- First gear of a toy's drive, on the motor's shaft.
- Datum: the motor's front face, measured along the shaft.
- The shaft is 1.5 mm across and ends at 4.4 mm. Its knurl stands 0.05 mm proud all round. The motor's bearing boss ends at 1.2 mm.
- It drives a 28-tooth gear of module 0.5, 20 degrees, profile shift -0.5, tip radius 7.3 mm, at 9.0 mm centres. That gear's teeth lie from 1.9 to 3.7 mm.
- The ratio is 3.5 to 1.
- The housing's wall is at 5.7 mm.
- 10,000 rpm at 0.4 mN m; about 1.3 mN m when the wheel is blocked.
- Greased, closed gearbox, indoors.
- Two per toy, 200,000 a year.

A ratio of 3.5 against 28 teeth means eight teeth. Cut to standard proportions, so few would be thin at the root. I shift the profile out by 0.5 module, which matches the mating gear's -0.5 and keeps the centres at 9.0 mm. The teeth are then 0.97 mm thick at the pitch circle instead of 0.79.

The load is small: 1.3 mN m at a 2 mm pitch radius is 0.65 N. Moulded acetal carries that, runs quietly and comes out finished.

The bore is 1.47 mm, so the knurl bites into it, and 0.87 mm of wall remains under the teeth. It is blind and ends where the shaft ends, which sets the pressing depth without a gauge. The pinion runs from 1.6 to 5.2 mm, clear of boss and wall, and overlaps the mating teeth on both sides.

The part in CadQuery (millimetres):

```python
"""Motor pinion. z runs along the shaft, away from the motor, whose front face is at z = 6.9."""

import math
import cadquery as cq

PRESS = 0.03  # axles and motor shafts are drawn plain; their knurls stand 0.05 proud all round and cut into these bores
MODULE, PINION_TEETH = 0.5, 8
TOOTH = (0.5, 2.68, 1.6)  # profile shift, tip radius, root radius
MOTOR_SHAFT = 1.5
PINION_X = (8.5, 12.1)
SHAFT_END = PINION_X[1] - 0.8


def teeth(plane, count):
    """An involute gear's outline. The pinion is shifted out, which keeps eight teeth from being undercut."""
    (shift, tip, root), pitch, pressure = TOOTH, MODULE * count / 2, math.radians(20)
    base, thick = pitch * math.cos(pressure), math.pi / 2 + 2 * shift * math.tan(pressure)

    def involute(r):
        a = math.acos(min(base / r, 1))
        return math.tan(a) - a

    def half(r):
        return thick / count + involute(pitch) - involute(r)

    def at(r, angle):
        return (r * math.cos(angle), r * math.sin(angle))

    radii = [base + (tip - base) * share for share in (0, 0.1, 0.35, 0.65, 1)]
    step = 2 * math.pi / count
    outline = plane.moveTo(*at(root, -half(root)))
    for k in range(count):
        up = [at(r, k * step - half(r)) for r in radii]
        down = [at(r, k * step + half(r)) for r in radii[::-1]]
        outline = (
            outline.lineTo(*up[0])
            .spline(up[1:], includeCurrent=True)
            .lineTo(*down[0])
            .spline(down[1:], includeCurrent=True)
            .lineTo(*at(root, k * step + half(root)))
        )
        if k < count - 1:
            outline = outline.lineTo(*at(root, (k + 1) * step - half(root)))
    return outline.close()


z0, z1 = PINION_X
bore = MOTOR_SHAFT - PRESS
lead_in = 0.125  # the bore's mouth is this much wider all round, and narrows at 30 degrees to the axis

wheel = teeth(cq.Workplane("XY", origin=(0, 0, z0)), PINION_TEETH).extrude(z1 - z0)

# blind bore for the motor shaft
shaft_hole = (
    cq.Workplane("XZ")
    .polyline([
        (0, z0),
        (bore / 2 + lead_in, z0),
        (bore / 2, z0 + lead_in / math.tan(math.radians(30))),
        (bore / 2, SHAFT_END),
        (0, SHAFT_END),
    ])
    .close()
    .revolve(360, (0, 0, 0), (0, 1, 0))
)

result = wheel.cut(shaft_hole)
```
